We need two covers a year to close the rear of an underwater motor can at 50 m depth, in sea water. The can is aluminium, 80 mm outside and 62.4 mm in the bore, which widens to 63.8 mm over the last 2 mm to lead an O-ring in, with four M4 threads 12 mm deep in its end face, on a 72 mm circle at 45°.

On the axis the cover carries the motor's cable penetrator, an M12 × 1.5 stud 10 mm long on a 1.5 mm seal, with a 19 mm hexagon. Round it sits a zinc ring, 48 mm outside, 24 inside and 10 thick, on two M4 screws 36 mm apart. The lead is already plugged in when the cover goes on, so it must not be twisted; the motor's back lies 29 mm inside the can's end, and plug and lead need 15 mm of that.

A screwed-in cover would wind up the lead, so this one is a plug that pushes straight in. It is turned from 6061, like the can, so the two don't corrode each other, and anodised. The two threads for the zinc are masked and stay bare: the coat insulates, and the zinc protects the cover only through its screws.

The spigot is 62.3 mm across and 10 mm long, which leaves 19 mm for plug and lead. A groove 3 mm from its end takes a 2 mm O-ring; with 1.6 mm from its floor to the can's bore, the ring is squeezed by a fifth. At 50 m the water presses the cover home with 0.5 MPa × 3,058 mm² = 1.5 kN, so the four M4 screws have to hold it only when it is out of the water.

The flange is 80 mm across and 5 thick, flush with the can. Flange and spigot together give 15 mm for the M12 thread, of which the penetrator uses 8.5. The two threads for the zinc are blind, with about 5 mm of metal left under the drill, so they open no path for water.

The model, in CadQuery:

```python
"""Drive cover. z = 0 is the spigot's inner end and z points out of the can, whose end face lies at z = 10."""

import cadquery as cq

CLEAR = {2.5: 2.9, 3: 3.4, 4: 4.5, 5: 5.5, 6: 6.6, 8: 9, 10: 11}
PITCH = {2.5: 0.45, 3: 0.5, 4: 0.7, 5: 0.8, 6: 1, 8: 1.25, 10: 1.5, 12: 1.75}
GLAND_M = 12
ANODE_SCREW_X = 18
ANODE_TAP = 7.5
RING_AT = 3
RING_W = 2.7
RING_DEPTH = 1.6
POT_D = 80
POT_BORE = 62.4
COVER_SPIGOT = 10
COVER_L = 15
COVER_PCD = 72


def drilled_depth(m, depth):
    return depth + 2 * PITCH[m]


def tapped(m, depth):
    """A blind thread, with the tap drill's hole beyond it."""
    drill = m - PITCH[m]
    drilled = drilled_depth(m, depth)
    return (
        cq.Workplane("XZ")
        .polyline([
            (0, 0),
            (m / 2, 0),
            (m / 2, -depth),
            (drill / 2, -depth),
            (drill / 2, -drilled),
            (0, -drilled - 0.3 * drill),
        ])
        .close()
        .revolve(360, (0, 0, 0), (0, 1, 0))
    )


SIDES = (-1, 1)
ANODE_SCREWS = [(s * ANODE_SCREW_X, 0) for s in SIDES]

spigot = (
    cq.Workplane("XY")
    .circle((POT_BORE - 0.1) / 2)
    .extrude(COVER_SPIGOT)
    .faces("<Z")
    .edges()
    .chamfer(0.8)
)
flange = (
    cq.Workplane("XY", origin=(0, 0, COVER_SPIGOT))
    .circle(POT_D / 2)
    .extrude(COVER_L - COVER_SPIGOT)
    .edges("%CIRCLE")
    .chamfer(0.5)
)
gland_hole = cq.Workplane("XY").circle(GLAND_M / 2).extrude(COVER_L)
ring_groove = (
    cq.Workplane("XY", origin=(0, 0, RING_AT))
    .circle(POT_BORE / 2)
    .circle(POT_BORE / 2 - RING_DEPTH)
    .extrude(RING_W)
)
cover_screws = (
    cq.Workplane("XY", origin=(0, 0, COVER_SPIGOT))
    .polarArray(COVER_PCD / 2, 45, 360, 4)
    .circle(CLEAR[4] / 2)
    .extrude(COVER_L)
)

cover = spigot.union(flange).cut(gland_hole).cut(ring_groove)
for x, y in ANODE_SCREWS:
    cover = cover.cut(tapped(4, ANODE_TAP).translate((x, y, COVER_L)))
cover = cover.cut(cover_screws)

result = cover
```
